We need the pole of a hand-held grabber, with a cable running inside. Measure from its front end. A head grips the first 46 mm, with 4.8 mm pegs entering two opposite sides at 11 and 34 mm. A collar's 3 mm wide barbs enter the same sides at 467 mm, and a sleeve's 4 mm barbs, from inside, at 486 mm. That sleeve has a 7.8 mm bore and needs about 2 mm of wall round it; its flange stops the pole at 510 mm. Head, collar and sleeve must turn with the pole without slipping.

The handle's front bearing is at 457 mm. A 10 N weight hangs 166 mm ahead of the front end, and sag should be small. The cable's reaction squeezes the pole with up to 500 N, and a tug pulls it with 100 N. It gets damp. Make it light and cheap, at 200,000 a year.

The neighbours must turn with the pole, and a square section does that without keys. The sleeve needs 12 mm inside, so I take 14 mm square with a 1 mm wall and 2 mm outer corners.

Aluminium 6063-T6 extrudes to this section in one pass. It is then sawn to 510 mm and drilled in a jig. Left bare, it stands damp well. It weighs 68 g.

The weight bends it with 10 N × 623 mm = 6.2 N·m at the front bearing. With the holes taken off, the section keeps about 930 mm⁴, so the stress is 47 MPa, well under the yield even with some concentration at a hole. The 500 N adds about 13 MPa there. The exposed length lets the load sag by about 8 mm.

All four pairs of holes are 5 mm and go straight through both sides, so one drill makes them. They leave the pegs 0.2 mm of play and the barbs 1 mm or more.

The model, in CadQuery:

```python
"""Tube."""

import cadquery as cq

TUBE_W, TUBE_R = 14, 2
TUBE_X, TUBE_L, TUBE_WALL, PEG_HOLE, PEGS_X = 79, 510, 1, 5, (90, 113)
COLLAR_X = 532
SNAP_AT = 14
SLEEVE_PEG = 24
TUBE_HOLES = [*[x - TUBE_X for x in (*PEGS_X, COLLAR_X + SNAP_AT)], TUBE_L - SLEEVE_PEG]

bore_w = TUBE_W - 2 * TUBE_WALL
bore = (
    cq.Workplane("YZ")
    .rect(bore_w, bore_w)
    .extrude(TUBE_L)
    .edges("|X")
    .fillet(TUBE_R - TUBE_WALL)
)
peg_holes = (
    cq.Workplane("XY")
    .pushPoints([(x, 0) for x in TUBE_HOLES])
    .circle(PEG_HOLE / 2)
    .extrude(TUBE_W, both=True)
)

tube = (
    cq.Workplane("YZ")
    .rect(TUBE_W, TUBE_W)
    .extrude(TUBE_L)
    .edges("|X")
    .fillet(TUBE_R)
    .cut(bore)
    .cut(peg_holes)
)

result = tube
```
